- Closes the belt room on one side of a welding robot's forearm against spatter and grinding dust.
- Datum: the wrist's bend axis and the forearm's milled rim; x forward, z up.
- The rim's outline joins four arcs: R58 about (0, 0), R60 about (-540, -54), R200 below, about (-270, 72), and a hollow R400 above, about (-315, 399).
- Ten M4 threads, 11 mm deep: (-592, -54), (-530, -2), (-425, -6), (-315, -9), (-185, 12), (-70, 35), (-65, -66), (-160, -92), (-285, -119), (-441, -111).
- Inside, two 42 mm pulleys at (0, 0) and (-498, -68) stand 13.3 mm out from the rim, with a belt between them.
- It may stand out 30 mm at most. Nothing may snag on workpieces.
- Removed for belt changes. 400 a year.

The cover is a shallow tray that follows the forearm's curved outline. A thin A356 sand casting takes that shape directly, and its walls are stiff enough to hold sealant along a rim some 660 mm long. Only the rim is milled.

It stands 19 mm out. The floor is 4.5 mm thick, which leaves 14.5 mm inside and just over 1 mm past the pulleys' screws. The walls are about 6 mm, with draft, and the outer edge is rounded by 7 mm so that it slides off a workpiece.

Each of the ten screws passes through a boss that a web ties to the rim. The heads sit in 8 mm wells, 11 mm from the rim, and end 4 mm below the outside, out of the way of knocks and most spatter. An M4 x 20 screw then has 9 mm in the forearm.

The part in CadQuery (millimetres):

```python
"""Far belt cover. The wrist's bend axis lies at x = 875, z = 0, and the forearm's rim at y = 86; the cover stands out from it toward +y."""

from math import acos, atan2, cos, dist, pi, radians, sin, tan
import cadquery as cq

UPPER = 875
DRAFT = 1.5
STOCK = 3  # machining stock on castings
CLEAR = {3: 3.4, 4: 4.5, 5: 5.5, 6: 6.6, 8: 9, 10: 11, 12: 13.5, 16: 18}
BEAM = [(335, -54, 60), (605, 72, 200), (UPPER, 0, 58), (560, 399, -400)]
RIM_Y = 86
COVER_Y = 105
COVER_SCREWS = [(283, -54), (345, -2), (450, -6), (560, -9), (690, 12), (805, 35), (810, -66), (715, -92), (590, -119), (434, -111)]


def shrunk(circles, by):
    return [(u, v, r - by) for u, v, r in circles]


def arcs_of(circles):
    """For each circle the start, middle and end of its arc in a band laid round all of them."""
    pairs = zip(circles, circles[1:] + circles[:1])
    normals = [atan2(b[1] - a[1], b[0] - a[0]) - acos((a[2] - b[2]) / dist(a[:2], b[:2])) for a, b in pairs]
    arcs = []
    for (u, v, r), first, last in zip(circles, normals[-1:] + normals, normals):
        sweep = (last - first) % (2 * pi) if r > 0 else -((first - last) % (2 * pi))
        arcs.append([(u + r * cos(first + sweep * k), v + r * sin(first + sweep * k)) for k in (0, 0.5, 1)])
    return arcs


def band(circles, y):
    """The wire of straight lines and arcs round the circles."""
    arcs = arcs_of(circles)
    outline = cq.Workplane("XZ", origin=(0, y, 0)).moveTo(*arcs[0][0])
    for a, b in zip(arcs, arcs[1:] + arcs):
        outline = outline.threePointArc(a[1], a[2]).lineTo(*b[0])
    return outline.close().val()


def slab(circles, y, length, draft=DRAFT):
    """The outline drawn out toward +y with draft."""
    end = shrunk(circles, length * tan(radians(draft)))
    return cq.Workplane(obj=cq.Solid.makeLoft([band(circles, y), band(end, y + length)], True))


def nearest_on_rim(x, z):
    """The place on the beam's outline that is nearest to a point."""
    arcs = arcs_of(BEAM)
    places = []
    for (u, v, r), (start, middle, end), following in zip(BEAM, arcs, arcs[1:] + arcs):
        k = abs(r) / dist((x, z), (u, v))
        on_arc = (u + (x - u) * k, v + (z - v) * k)
        if dist(on_arc, middle) <= dist(start, middle):
            places.append(on_arc)
        du, dv = following[0][0] - end[0], following[0][1] - end[1]
        t = ((x - end[0]) * du + (z - end[1]) * dv) / (du**2 + dv**2)
        t = min(max(t, 0), 1)
        places.append((end[0] + t * du, end[1] + t * dv))
    return min(places, key=lambda p: dist((x, z), p))


def screw_boss(x, z):
    """A boss with a web to the nearest place on the rim."""
    return [(x, z, 6), (*nearest_on_rim(x, z), 9)]


def rim_room(inset, y, depth, edge):
    """The belt room inside a beam's or a cover's rim, less the screw bosses."""
    room = slab(shrunk(BEAM, inset), y, depth, 2).faces(">Y").edges().fillet(edge)
    for x, z in COVER_SCREWS:
        room = room.cut(slab(screw_boss(x, z), y, depth * 1.2, -2))
    return room


COVER_SEAT = RIM_Y + 11  # where the cover screws' heads bear

rim = RIM_Y - STOCK

cover = slab(BEAM, rim, COVER_Y - rim).faces(">Y").edges().fillet(7)
cover = cover.cut(rim_room(6, rim, COVER_Y - rim - 4.5, 3))

# rim
cover = cover.cut(
    cq.Workplane("XY")
    .box(710, STOCK + 1, 300, centered=False)
    .translate((250, RIM_Y - STOCK - 1, -150))
)

# screws and screw wells
cover = (
    cover.copyWorkplane(cq.Workplane("ZX", origin=(0, COVER_Y, 0)))
    .pushPoints([(z, x) for x, z in COVER_SCREWS])
    .cboreHole(CLEAR[4], 8, COVER_Y - COVER_SEAT)
)

result = cover
```
